We need the tail nut that clamps a folding propeller's hub on its shaft, 60 a year.

With the hub's rear face as datum, an M5 stud projects 8.5 mm on the axis. The hub is 13 mm wide there. When the motor stops, two blades fold back alongside; keep within 9 mm of the axis and 25 mm of length so they never touch. The assembly turns at up to 11,400 rpm and sits in the open, in rain and dust. Crews change propellers in the field and may carry nothing more than a piece of 2 mm rod, so the nut must tighten with that.

The nut spins fast, so it should be round and balanced, without a hexagon. I turn it from 6061 bar, which stands the weather uncoated.

Its seat is 13 mm across, as wide as the hub, which spreads the clamping over the hub's full width. It steps down through a cone to 10 mm and ends in a blunt tip, 20 mm from the hub. At 6.5 mm radius it stays well inside the folded blades.

The M5 thread is 10 mm deep, so the 8.5 mm stud cannot bottom before the hub is tight. The core drill cuts its full width to 11.5 mm, and its point reaches 12.8 mm.

The thread has a light nylon patch all round, from 3 to 7 mm above the seat, so the nut starts by hand and the stud runs right through the patch. Thread locker would not do, as a crew with only the rod cannot renew it: after a change in the field nothing would lock the thread, and the nut could shake loose in flight and let the propeller go. The patch grips at once and the rod still turns it; change the nut when it runs on freely by hand.

A cross hole at 14.5 mm is for the rod. It is 2.2 mm, which gives the rod 0.2 mm of play; at 2 mm, the rod's own size, a little dust or a burr would keep the rod out. It lies behind the threaded bore with 1.9 mm of metal between, and 0.6 mm at the core drill's point, so it does not weaken the thread. It runs right through the axis and leaves the nut balanced.

CAD program (FreeCAD, mm):

```python
"""Spinner."""

import FreeCAD as App
import Part
from FreeCAD import Vector

AFT = Vector(1, 0, 0)
UP = Vector(0, 0, 1)
SPINNER_D = 13
SPINNER_LONG = 16


def bore(shape, at, way, d, length):
    return shape.cut(Part.makeCylinder(d / 2, length, Vector(*at), way))


def turned(profile):
    """The half section of a round piece, from (diameter, z) corners."""
    points = [Vector(d / 2, 0, z) for d, z in profile]
    return Part.Face(Part.makePolygon(points + points[:1]))


SPINNER_TAP, SPINNER_BAR_Z = 10, 14.5
SPINNER_PROFILE = [(0, 0), (SPINNER_D, 0), (SPINNER_D, 7), (10, 12), (10, SPINNER_LONG + 1), (4, SPINNER_LONG + 4), (0, SPINNER_LONG + 4)]

spinner = turned(SPINNER_PROFILE).revolve(Vector(0, 0, 0), UP, 360)
spinner = bore(spinner, (0, 0, 0), UP, 5, SPINNER_TAP)  # M5, with a nylon patch from z = 3 to 7
spinner = bore(spinner, (0, 0, 0), UP, 4.2, SPINNER_TAP + 1.5)
spinner = bore(spinner, (-8, 0, SPINNER_BAR_Z), AFT, 2.2, 16)  # for a tommy bar of 2, with play

result = spinner.removeSplitter()
Part.show(result)
```
